Grinding dust must stay out of a plain spindle bearing, and oil must stay in. One of these rings sits at each end of the bore, in a groove or recess 49.5 mm in diameter and 3 mm wide. The spindle's ground journal is 44.97 mm in diameter, turns at up to 30 rpm and slides about 14 mm through the ring. At the front the groove lies inside the 45 mm bore, so the ring has to be worked in through that bore. It adds as little drag as possible and is renewed at service; 1,000 a year.

At 30 rpm the journal moves at only 0.07 m/s, so a moulded lip seal isn't needed. Oiled felt wipes the dust off, holds a reserve of oil and is soft enough to fold through the 45 mm bore into its groove.

The ring is cut flat from 3 mm sheet by laser, which needs no tool. Its outside matches the 49.5 mm groove.

The one real choice is the bore. At 44.5 mm the felt is squeezed by a little under 0.25 mm all round. That keeps it touching the journal through the 0.03 mm of bearing play, while only a tenth of its 2.5 mm width is compressed, so drag stays low.

The model, in OpenSCAD:

```openscad
// Felt wiper.

$fn = 192;

BORE_D = 45;
FELT_D = 49.5;
FELT_T = 3;
FELT_SQUEEZE = 0.25;
eps = 0.01;

module rod(d, z0, z1) {
    translate([0, 0, min(z0, z1)])
        cylinder(d = d, h = abs(z1 - z0));
}

difference() {
    rod(FELT_D, 0, FELT_T);
    rod(BORE_D - 2 * FELT_SQUEEZE, -eps, FELT_T + eps);
}
```
